- Covers the place where a motor's power lead enters the housing; IP65, on a housing at about 100 °C.
- Datum: the housing's flat top, midway between two M3 threads 28 mm apart across the motor. The threads are there to hold the cover, and go right through the wall, which is about 5 mm thick there.
- The lead, 6.8 mm thick, runs forward with its axis 5 mm up.
- A soft bush round the lead, 10.6 wide, 10.4 high and 4.6 long, must be squeezed from above.
- A ferrule on the sheath, with a 9.6 mm flange, must pass a pull on the lead to the cover.
- Behind the datum: a wire window, 11 x 7.5 mm over its grommet, centred 9.6 mm back; an earth screw 8.8 mm back and 11.6 mm to one side, 4.6 mm high.
- A 1 mm gasket lies underneath, to be squeezed to 0.8 mm.
- Room: 20 mm high, and 20 mm back from the datum; but the housing's flat top, which the gasket seals on, ends 18 mm back.
- 60,000 a year.

One cover does three jobs here: it seals the housing, squeezes the bush and holds the lead. I mould it in PBT-GF30 V0 with 2 mm walls. It is 35.6 mm wide, 31 mm long and 13 mm high, enough to take in window and earth screw. Its rear wall stands out 0.8 mm past the end of the flat top, which leaves 1.2 mm of it to press the gasket there.

From 4.5 mm up to the roof, the inside of the front wall leans back, from 10.1 to 10.0 mm ahead of the datum, which gives it 1° of draft. For this the hollow's roof is set in 1.8 mm from the outline of the cover's top in front, against 1.4 mm on the other sides. With 1.4 mm there too, the face would lean forward to 10.4 mm: an undercut of 0.3 mm, which stiff PBT-GF30 can't leave cleanly, and a wall thinned to 1.5 mm.

The bush sits in a pocket 11 x 5 mm at its mouth, which 1° of draft narrows almost to the bush's own size at the top. The roof is 11 mm above the housing, while bush and gasket together stand 11.4 mm, so closing the cover squeezes them.

A 7.4 mm arch, open below, lets the cover drop over the lead. The 9.6 mm flange can't pass it and bears on the rib behind the bush.

The screws sit in side notches on floors 4 mm up, outside the sealed room, so M3 x 8 screws reach 4 mm into the housing. Thread locker seals them, because their holes go through its wall. Feet 0.8 mm high limit the gasket's squeeze.

The part in CadQuery (millimetres):

```python
"""Lead cover."""

import math
import cadquery as cq

CORE_DRAFT = 3
MOULD_DRAFT = 1
CLEAR_M3 = 3.4
GASKET_GAP = 0.8
LEAD_SCREW_AT, LEAD_SCREWS = 65.2, 28
LEAD_BASE = (35.6, 53, 84)  # width, front, rear
LEAD_TOP = (30.4, 53.4, 77.5)
LEAD_BAND, LEAD_H = 5, 13
LEAD_WALL = 2
LEAD_R = 1.2
LEAD_NOTCH_W, LEAD_NOTCH_FLOOR = 6.6, 4
POWER_LEAD_H = 5
ARCH_W = 7.4
BUSH_W, BUSH_L = 11, 5  # the pocket
RIB_WALL = 1.3
LEAD_FOOT_D = 4.8


def tan(degrees):
    return math.tan(math.radians(degrees))


def lead_plan(size, z, inset=0):
    """A level outline of the lead cover, about the line of its screws."""
    width, front, rear = size
    plan = cq.Sketch().rect(width - 2 * inset, rear - front - 2 * inset).vertices().fillet(LEAD_R)
    return plan.moved(cq.Location(cq.Vector(0, (front + rear) / 2 - LEAD_SCREW_AT, z)))


def lead_body(inset, bottom):
    band = LEAD_BAND * tan(MOULD_DRAFT)
    top = (LEAD_TOP[0], LEAD_TOP[1] + inset / 5, LEAD_TOP[2])  # gives the inside of the front wall its draft
    return (
        cq.Workplane("XY")
        .placeSketch(
            lead_plan(LEAD_BASE, bottom, inset),
            lead_plan(LEAD_BASE, LEAD_BAND - inset / 4, inset + band),
            lead_plan(top, LEAD_H - inset, inset * 0.7),
        )
        .loft(ruled=True)
        .edges(">Z")
        .fillet(0.6)
    )


def lead_notches(width, z):
    """The notches over the screws, widening upwards from z."""
    return (
        cq.Workplane("XY", origin=(0, 0, z))
        .rarray(LEAD_SCREWS + LEAD_NOTCH_W, 1, 2, 1)
        .slot2D(LEAD_NOTCH_W + width, width)
        .extrude(LEAD_H, taper=-MOULD_DRAFT)
    )


def lead_arch():
    """The opening for the power lead, in the front wall and in the rib behind the bush."""
    x = ARCH_W / 2 * math.cos(math.radians(CORE_DRAFT))
    z = POWER_LEAD_H + ARCH_W / 2 * math.sin(math.radians(CORE_DRAFT))
    foot = x + z * tan(CORE_DRAFT)
    return (
        cq.Workplane("XZ")
        .moveTo(-foot, 0)
        .lineTo(foot, 0)
        .lineTo(x, z)
        .threePointArc((0, POWER_LEAD_H + ARCH_W / 2), (-x, z))
        .close()
        .extrude(LEAD_SCREW_AT - LEAD_BASE[1] + 1)
    )


BUSH_AT = LEAD_BASE[1] + LEAD_WALL - LEAD_SCREW_AT + 0.3
BUSH_TOP = LEAD_H - LEAD_WALL

skin, hollow, doorway = lead_body(0, GASKET_GAP), lead_body(LEAD_WALL, GASKET_GAP), lead_arch()

# the box round the bush, drawn at its wide upper end
spread = 2 * LEAD_H * tan(MOULD_DRAFT)
box = (
    cq.Workplane("XY", origin=(0, BUSH_AT + BUSH_L / 2 - 0.5, GASKET_GAP + LEAD_H))
    .rect(BUSH_W + 2 * RIB_WALL + spread, BUSH_L + 2 * RIB_WALL + 1 + spread)
    .extrude(-LEAD_H, taper=MOULD_DRAFT)
)
room = hollow.cut(lead_notches(LEAD_NOTCH_W + 2 * RIB_WALL, GASKET_GAP)).cut(box)

pocket = (
    cq.Workplane("XY", origin=(0, BUSH_AT + BUSH_L / 2, GASKET_GAP))
    .rect(BUSH_W, BUSH_L)
    .extrude(BUSH_TOP - GASKET_GAP, taper=MOULD_DRAFT)
)

# feet that limit the gasket's squeeze
feet = cq.Workplane("XY").rarray(LEAD_SCREWS, 1, 2, 1).circle(LEAD_FOOT_D / 2).extrude(GASKET_GAP)
screw_holes = cq.Workplane("XY").rarray(LEAD_SCREWS, 1, 2, 1).circle(CLEAR_M3 / 2 - 0.1).extrude(LEAD_NOTCH_FLOOR)

cover = (
    skin.cut(room)
    .cut(pocket)
    .cut(doorway)
    .cut(lead_notches(LEAD_NOTCH_W - 0.3, LEAD_NOTCH_FLOOR))
    .union(feet)
    .cut(screw_holes)
)

result = cover
```
